Under a cart's sheet-metal shelf, three pin seats need a beam to stand in. The seats are 20 mm stainless cylinders on one line, at -207, 23 and 207 mm from mid-length, and the beam spans 680 mm between two rails. Taking the top of the 2 mm shelf sheet as zero, the rails' undersides are at -28 and nothing may hang lower; a cloth and a polishing bath must pass between beam and sheet. The seats together bring down up to 240 N, shared about equally. 400 are wanted each year, for cleanroom use.

Height is the tight dimension: 26 mm lies between the sheet and the rails' undersides, and part of it must stay open. A 304 tube 30 wide and 15 high, set flush with the undersides, leaves 11 mm for cloth and bath.

Each seat passes right through a 20.25 mm hole in both walls, so it is held at two levels and can be welded shut. The 30 mm width leaves 4.9 mm of metal on either side of the hole.

The weakest section is at the middle hole. Three loads of 80 N give 24 N·m there; on the 214 mm³ that the round-cornered tube has left after drilling, that is 113 MPa, a little over half of yield, before counting the welded-in seat. Sag is about 1.3 mm if the sheet above gives no help.

The tube is sawn to 680 mm and drilled, and its ends are closed by the rails.

The part in CadQuery (millimetres):

```python
"""Pin bearer. The origin is in the middle of the tube; the top of the shelf sheet is at z = 20.5."""

import cadquery as cq

LENGTH = 740
TUBE, CORNER = 30, 2
WALL = 1.5
BAY_L = LENGTH - 2 * TUBE
BEARER_H = 15
BEARER_HOLE = 20.25
E57_PAIR = 230
PIN_END = 207
PIN_XS = (-PIN_END, E57_PAIR - PIN_END, PIN_END)


def box_tube(plane, length, height=TUBE):
    bore = (
        cq.Workplane(plane)
        .rect(TUBE - 2 * WALL, height - 2 * WALL)
        .extrude(length)
        .edges("|X")
        .fillet(CORNER - WALL)
    )
    return (
        cq.Workplane(plane)
        .rect(TUBE, height)
        .extrude(length)
        .edges("|X")
        .fillet(CORNER)
        .cut(bore)
    )


seat_xs = PIN_XS

tube = (
    box_tube(cq.Plane.named("YZ", origin=(-BAY_L / 2, 0, 0)), BAY_L, BEARER_H)
    .copyWorkplane(cq.Workplane("XY", origin=(0, 0, BEARER_H / 2)))
    .pushPoints([(x, 0) for x in seat_xs])
    .hole(BEARER_HOLE)
)

result = tube
```
